When a mower is lifted, each front caster's stem drops and a magnet on its top moves away from a sensor board. This cap closes the tower round the stem and carries that board. Heights in mm from the tower's top, on the stem's axis.

- Tower: 15.4 across, with a tapered top. On it lies the flange of the stem's bush, 15 across and 1 thick. An O-ring of 2 mm cord lies round it at -2.8 and must be squeezed by about a fifth.
- Stem: a clip 14 across moves between +1 and +8. The magnet's top is at +12.5 with the caster loaded.
- Board: underside 6 above the loaded magnet.
- Two bosses end at +16.5, 9 either side of the centreline and 16 behind the axis, for 2.9 screws through board and cap.
- Below the cap it is wet, above it dry. Nothing magnetic.
- 80,000 a year.

The board's height and the bosses leave exactly 2 mm between them, so the cap's top is a flat plate of that thickness. It is closed over the stem and widens toward the two screws, which hold board and cap together.

From the plate a tube reaches down past the tower's top by 5 mm. Its bore of 15.4 to 15.8 mm lets the 14 mm clip move freely and clears the bush's 15 mm flange by 0.35 mm all round. At the bottom the bore opens to 18.7 mm for the O-ring. Between that and the tower about 1.6 mm remains for the 2 mm cord, a squeeze of 20 %. A lead-in 1.5 mm long at 20 degrees keeps the ring from being cut as the cap goes on.

I mould it in PP, which is cheap, indifferent to water and invisible to the magnet. The outside stays nearly straight, so the wall is about 3 mm above the ring's seat and 1.3 mm round it.

The model, in CadQuery:

```python
"""Caster cap. Closes the caster's tower and carries its Hall board.

z = 0 is the plate's underside, 16.5 above the tower's top, on the stem's axis; +y points to the rear.
TOWER_TOP and CASTER_CAP_Z are heights above the ground.
"""

import math
import cadquery as cq

SMALL = (2.9, 2.3, 3.3, 6.2)
HALL_HOLES = [(-9, 16), (9, 16)]
TOWER_TOP = 92
CASTER_CAP_Z = 108.5
SEAL_LEAD = (1.5, 20)


def tan(degrees):
    return math.tan(math.radians(degrees))


def post(d, z0, z1, draft):
    """A round of diameter d at height z0, extruded to z1; it narrows that way by the draft."""
    high = abs(z1 - z0)
    way = cq.Vector(0, 0, math.copysign(1, z1 - z0))
    return cq.Workplane(obj=cq.Solid.makeCone(d / 2, d / 2 - high * tan(draft), high, cq.Vector(0, 0, z0), way))


reach = TOWER_TOP - 5 - CASTER_CAP_Z

plate = (
    cq.Workplane("XY")
    .polyline([(11, -11), (11, 4), (13.5, 10), (13.5, 21), (-13.5, 21), (-13.5, 10), (-11, 4), (-11, -11)])
    .close()
    .extrude(2)
)
plate = plate.edges("|Z").edges(cq.selectors.BoxSelector((-15, 3, -1), (15, 11, 3))).fillet(2)
plate = plate.edges("|Z").edges(">Y").fillet(4)
plate = plate.edges("|Z").edges("<Y").fillet(10)

cap = (
    plate
    .union(post(21.6, 0, reach, 0.6))
    .cut(post(15.8, reach, 0, 0.5))
    .cut(post(18.7, reach, reach + 3.5, 1))  # for its O-ring
    .cut(post(19.7, reach, reach + SEAL_LEAD[0], SEAL_LEAD[1]))
    .cut(cq.Workplane("XY").pushPoints(HALL_HOLES).circle(SMALL[2] / 2).extrude(2))
)

result = cap
```
